Two upright walls a craft, 80 a year, close the rear flanks of a camera drone's electronics bay between decks 2.5 mm thick and 50 mm apart, and must let out warm air from the speed controllers in dry weather. Measured along the wall from a 5 mm post that backs it on the outside, both decks have 8.8 x 2.9 mm slots centred at -25 and +30 mm, an aerial bracket limits the wall at -46 mm and a battery tunnel's sleeve at +34.3 mm. Two motor sockets are glued to the inner face at +15 mm, one against each deck, each by a foot 12 mm wide and 7 mm high; apart from the push and pull of their plugs the wall sees only vibration.

With so little load, light weight and insulation beside the motor leads matter more than strength. I rout the wall from 2.5 mm phenolic laminate in one set-up, and it needs no finish.

It runs from -45 to +34 mm, just short of both neighbours. Two 8 mm tabs at top and bottom enter the deck slots, so the decks hold it without screws. Their tips are chamfered 0.8 mm to find the slots when the top deck comes down. Round reliefs of 1.3 mm radius at the roots let the shoulders seat flat despite the router's radius.

Four upright vents, 5 mm wide and 34 mm high at 10 mm pitch, open about 660 mm². They stop 8 mm from each deck, which leaves a solid band for the 7 mm socket feet to be glued to.

CAD program (FreeCAD, mm):

```python
"""Rear wall, drawn flat: x runs along it from the post toward the battery tunnel, and y is the height from midway between the decks."""

import FreeCAD as App
import Part
from FreeCAD import Vector

THIN = 2.5
CORNER = 1.3                        # least inside radius of a plate
TAB = 8
TAB_LEAD = 0.8
POST_D = 5
BODY_POST = 50
WALL_SIDE = 45
WALL_TAIL = 34
WALL_TABS = (-25, 30)
CHEEK_RIM = 8
VENTS, VENT_PITCH = 4, 10
SIDES = (1, -1)                                     # top and bottom


def tabbed(start, end, places, length):
    """An upright plate's outline with chamfered tabs into both decks, relieved at their roots."""
    sides, starts, ends = [], [], []
    for j in SIDES:
        edges = []
        y = j * BODY_POST / 2
        tip = y + j * THIN
        shoulder = tip - j * TAB_LEAD
        at = Vector(start, y, 0)
        starts.append(at)
        for x in places:
            left, right = x - length / 2, x + length / 2
            relief = Vector(left - 2 * CORNER, y, 0)
            root = Vector(left, y, 0)
            edges.append(Part.LineSegment(at, relief).toShape())
            edges.append(Part.Arc(relief, Vector(left - CORNER, y - j * CORNER, 0), root).toShape())
            points = [
                root,
                Vector(left, shoulder, 0),
                Vector(left + TAB_LEAD, tip, 0),
                Vector(right - TAB_LEAD, tip, 0),
                Vector(right, shoulder, 0),
            ]
            edges += [Part.LineSegment(a, b).toShape() for a, b in zip(points, points[1:])]
            at = points[-1]
            if right < end:
                root = Vector(right, y, 0)
                relief = Vector(right + 2 * CORNER, y, 0)
                edges.append(Part.LineSegment(at, root).toShape())
                edges.append(Part.Arc(root, Vector(right + CORNER, y - j * CORNER, 0), relief).toShape())
                at = relief
        ends.append(at)
        sides.append(edges)
    top, bottom = sides
    tail = Part.LineSegment(ends[1], ends[0]).toShape()
    front = Part.LineSegment(starts[0], starts[1]).toShape()
    return Part.Face(Part.Wire(bottom + [tail] + top[::-1] + [front]))


def slot(x, length, width):
    """An upright slot through the plate, centred at x."""
    r = width / 2
    h = length / 2 - r
    a, b = Vector(x + r, -h, 0), Vector(x + r, h, 0)
    c, d = Vector(x - r, h, 0), Vector(x - r, -h, 0)
    wire = Part.Wire([
        Part.LineSegment(a, b).toShape(),
        Part.Arc(b, Vector(x, h + r, 0), c).toShape(),
        Part.LineSegment(c, d).toShape(),
        Part.Arc(d, Vector(x, -h - r, 0), a).toShape(),
    ])
    return Part.Face(wire).extrude(Vector(0, 0, THIN))


outline = tabbed(-WALL_SIDE, WALL_TAIL, WALL_TABS, TAB)
wall = outline.extrude(Vector(0, 0, THIN))
for i in range(VENTS):                              # vents
    x = (i - (VENTS - 1) / 2) * VENT_PITCH
    wall = wall.cut(slot(x, BODY_POST - 2 * CHEEK_RIM, POST_D))

result = wall
Part.show(result)
```
